Close the open back of a robot's left hand. The lid carries nothing, but it takes knocks and keeps spray off the electronics, and technicians remove it often. Zero is the wrist flange's centre, z towards the arm, x out of the hand's back, y towards the little finger.

The palm's rim lies at x = 7, below z = -15. Its outline is from y = -23 to 24 at z = -16, where the palm's closed wrist end stands up to x = 20, from -34 to 36 at z = -34, ±41 at -62 and ±40 at -91. M3 threads sit in the rim's plane at (y, z) = (-30, -52) and (29, -44). Inside, a cable rises to x = 11.1 between z = -26 and -44. The finger pivots are at (-28.5, -97), (-9.5, -100), (9.5, -97) and (28.5, -92); each finger is 17 mm wide and 8 mm high above its pivot. The thumb's root turns out to x = 9.5, for y below -12 and z from -46 to -24.5. Towards it the palm's inside has no wall, and a corner of the circuit board stands out there, below the rim's plane. We need 60 a year.

I make the lid a shallow dome of 2.5 mm PA12, powder-printed and painted, which carries on the palm's outline so that no edge catches on a glove or hose.

The cable sets its height. The outside reaches x = 16 at z = -34, so the inside lies at 13.5 and clears the cable by about 2 mm. Towards the fingers it sinks to 12, and towards the wrist it climbs to 20 to meet the palm.

The lower edge is stepped to follow the four pivots, ending 9.5 mm above each, which leaves 1.5 mm over the finger. On the thumb's side a recess up to x = 10.5 keeps 1 mm over its turning root, and 0.6 mm from it towards the wrist. At the top the lid stops at z = -15.2, 0.2 short of the palm. Two M3 screws in sunk pads hold it, with 2.5 mm of nylon under their heads, so it comes off with one key.

A plain shell doesn't keep spray out: over the fingers its lower edge leaves a slot about 2.5 mm high and 73 mm wide above the rim, and the thumb's recess opens into the inside. So webs run from the roof down to x = 7, along the lower edge and round the three inner sides of the recess. They are 2 mm thick, which joins the recess's lower web to the foot of the screw pad beside it; at 1.5 mm the two would only touch along a line.

Some spray still gets in and reaches the circuit board: over each finger's motor, which lies 0.5 mm below the rim's plane and is 14 mm wide, and under the recess's webs, where the palm has no wall. The lid can't close that, so I ask the board's designer for a coat of silicone, 0.1 to 0.2 mm thick, on the board and over its plugs once they are in.

The model, in build123d:

```python
"""Left hand lid."""

import math
from functools import cache
from build123d import *

WALL = 2.5
SEAM = 0.2
COVER_SEAT = 2.5
COVER_PAD = 11
WEB = 2  # between the lid's inside and the room for fingers and thumb; at 1.5 one web would only touch a screw pad's foot
CLEAR = {2: 2.4, 2.5: 2.9, 3: 3.4, 4: 4.5, 5: 5.5, 6: 6.6, 8: 9}  # ISO 273, medium
KNUCKLES = ((-28.5, -97), (-9.5, -100), (9.5, -97), (28.5, -92))
THUMB_AT = (0, -22, -34)
SERVO_Z = (10, 38)
HAND_SCREWS, HAND_SEAM, HAND_BASE, SERVO_SEAT = ((-30, -52), (29, -44)), 7, -15, 9.5
PALM_ROWS = ((-91, (-12.5, 12), -40, 40, 8, 8), (-62, (-14, 14.5), -41, 41, 11, 11), (-34, (-15, 16), -34, 36, 13, 13), (-16, (-20, 20), -23, 24, 19, 19), (0, 22, -22, 22, 22, 22))
UP = (Align.CENTER, Align.CENTER, Align.MIN)
X = Vector(1, 0, 0)
Z = Vector(0, 0, 1)
ADD, CUT, KEEP = Mode.ADD, Mode.SUBTRACT, Mode.INTERSECT


def frame(origin, z=Z, x=None):
    return Plane(Vector(origin), x_dir=x, z_dir=z).location


def pins(places, d, low, high, mode=ADD):
    """A cylinder on the z axis of each place."""
    with Locations(*[at * Pos(0, 0, low) for at in places]):
        Cylinder(d / 2, high - low, align=UP, mode=mode)


def block(xs, ys, zs, mode=ADD):
    with Locations(tuple(sum(span) / 2 for span in (xs, ys, zs))):
        Box(*[abs(b - a) for a, b in (xs, ys, zs)], mode=mode)


def corner_edges(a, c, b, full, crease):
    """The corner c, rounded from a to b; a creased one is two flatter curves that meet at an angle."""
    p, q = a + (c - a) * full, b + (c - b) * full
    if crease is None:
        return [Edge.make_bezier(a, p, q, b)]
    ridge = (a + b + (p + q) * 3) / 8
    ridge += (c - ridge) * crease / 4
    before, after = (((end + near * 2 + far) / 4) * (1 - crease) + ((end + near) / 4 + ridge / 2) * crease for end, near, far in ((a, p, q), (b, q, p)))
    return [Edge.make_bezier(a, (a + p) / 2, before, ridge), Edge.make_bezier(ridge, after, (b + q) / 2, b)]


def section(full, z, x0, x1, y0, y1, fx, fy, bx, by, crease=None):
    """A rounded oblong at height z; full is 0.55 for corners that are quarter ellipses, more for fuller ones."""
    flat = min(3, (x1 - x0) / 12)  # the least that is left between two corners
    fx, bx = (max(min(r, (x1 - x0 - flat) / 2), 0.4) for r in (fx, bx))
    fy, by = (max(r * min(1, (y1 - y0 - flat) / (fy + by)), 0.4) for r in (fy, by))
    corners = [((x1 - fx, y0), (x1, y0), (x1, y0 + fy)), ((x1, y1 - by), (x1, y1), (x1 - bx, y1)), ((x0 + bx, y1), (x0, y1), (x0, y1 - by)), ((x0, y0 + fy), (x0, y0), (x0 + fx, y0))]
    corners = [[Vector(*p, z) for p in corner] for corner in corners]
    edges = []
    for (a, c, b), following, sharp in zip(corners, [*corners[1:], corners[0]], (crease, None, None, crease)):
        edges += [*corner_edges(a, c, b, full, sharp), Edge.make_line(b, following[0])]
    return Wire(edges)


def faired(rows, count=200):
    """Many rows at even steps, on curves that pass through the given ones and never overshoot them."""
    pair = lambda v, sign=1: v if isinstance(v, tuple) else (sign * v, v)
    rows = [(z, *pair(x, -1), y0, y1, *pair(f), *pair(b), *crease) for z, x, y0, y1, f, b, *crease in rows]
    steps = [math.hypot(b[0] - a[0], max(abs(v - u) for u, v in zip(a[1:5], b[1:5]))) for a, b in zip(rows, rows[1:])]
    rates = [[(v - u) / h for u, v in zip(a, b)] for a, b, h in zip(rows, rows[1:], steps)]
    slopes = [rates[0], *([2 * p * q / (p + q) if p * q > 0 else 0 for p, q in zip(a, b)] for a, b in zip(rates, rates[1:])), rates[-1]]
    out = []
    for i in range(count + 1):
        s, k = i * sum(steps) / count, 0
        while k < len(steps) - 1 and s > steps[k]:
            s, k = s - steps[k], k + 1
        t, h = s / steps[k], steps[k]
        out.append([(1 + 2 * t) * (1 - t) ** 2 * a + t * (1 - t) ** 2 * h * p + t * t * (3 - 2 * t) * b + t * t * (t - 1) * h * q for a, b, p, q in zip(rows[k], rows[k + 1], slopes[k], slopes[k + 1])])
    return out


@cache
def body(rows, wall=0.0, shut=(False, False), full=0.5523):
    """A smooth solid through rows. With a wall: the room inside it, which runs past an end that is not shut. A negative wall grows it."""
    fine, moved = faired(rows), []
    for a, row, b in zip([fine[0], *fine], fine, [*fine[1:], fine[-1]]):
        inward = [wall * math.hypot(1, (b[i] - a[i]) / (b[0] - a[0])) for i in range(1, 5)]
        moved.append([row[0], *[v + w * sign for v, w, sign in zip(row[1:5], inward, (1, -1, 1, -1))], *[r - wall for r in row[5:9]], *row[9:]])
    moved = [r for r in moved if rows[0][0] + wall * shut[0] - 1e-6 <= r[0] <= rows[-1][0] - wall * shut[1] + 1e-6]
    count = 2 * len(rows) + 2
    picked = [moved[round(k * (len(moved) - 1) / count)] for k in range(count + 1)]
    for k, way in ((0, -1), (-1, 1)):
        if wall > 0 and not shut[k]:
            picked[k] = [picked[k][0] + way * 0.3, *picked[k][1:]]
    return Solid.make_loft([section(full, *r) for r in picked])


def screw_holes(screws):
    pins(screws, CLEAR[3], -1, 3, CUT)
    pins(screws, 6.6, COVER_SEAT, 95, CUT)


def hollow(outer, rooms, screws=()):
    """The outer bodies less the rooms inside, with a pad and a sunk hole for each cover screw."""
    with BuildPart() as room:
        for solid in rooms:
            add(solid)
        if screws:
            pins(screws, COVER_PAD, 1.2, 90, CUT)
    with BuildPart() as shell:
        for solid in outer:
            add(solid)
        add(room.part, mode=CUT)
        if screws:
            pins(screws, 7, 0, 1.5)
            screw_holes(screws)
    return shell.part


LID_SCREWS = [frame((HAND_SEAM, y, z), X) for y, z in HAND_SCREWS]


def hand_cuts():
    """Room for the fingers and the thumb to move."""
    for y, z in KNUCKLES:
        block((-30, 30), (y - 9.5 - 9 * (y < -20), y + 9.5 + 9 * (y > 20)), (-120, z + SERVO_Z[0] - 0.5), CUT)
    block((-40, SERVO_SEAT + 1), (-60, THUMB_AT[1] + SERVO_Z[0]), (THUMB_AT[2] - SERVO_SEAT - 3.5, THUMB_AT[2] + SERVO_SEAT + 0.6), CUT)


def lid_room():
    """The room inside the lid, less the webs that keep spray out along the lower edge and round the thumb's recess."""
    side, low, high = THUMB_AT[1] + SERVO_Z[0], THUMB_AT[2] - SERVO_SEAT - 3.5, THUMB_AT[2] + SERVO_SEAT + 0.6
    with BuildPart() as room:
        add(body(PALM_ROWS, WALL))
        for y, z in KNUCKLES:
            block((-30, 30), (y - 9.5 - WEB - 9 * (y < -20), y + 9.5 + WEB + 9 * (y > 20)), (-120, z + SERVO_Z[0] - 0.5 + WEB), CUT)
        for zs in ((low - WEB, low), (high, high + WEB)):
            block((-30, 30), (-60, side + WEB), zs, CUT)
        block((-30, 30), (side, side + WEB), (low - WEB, high + WEB), CUT)
    return room.part


with BuildPart() as part:
    add(hollow([body(PALM_ROWS)], [lid_room()], LID_SCREWS))
    block((HAND_SEAM, 30), (-60, 60), (-120, HAND_BASE - SEAM), KEEP)
    hand_cuts()

result = part.part
```
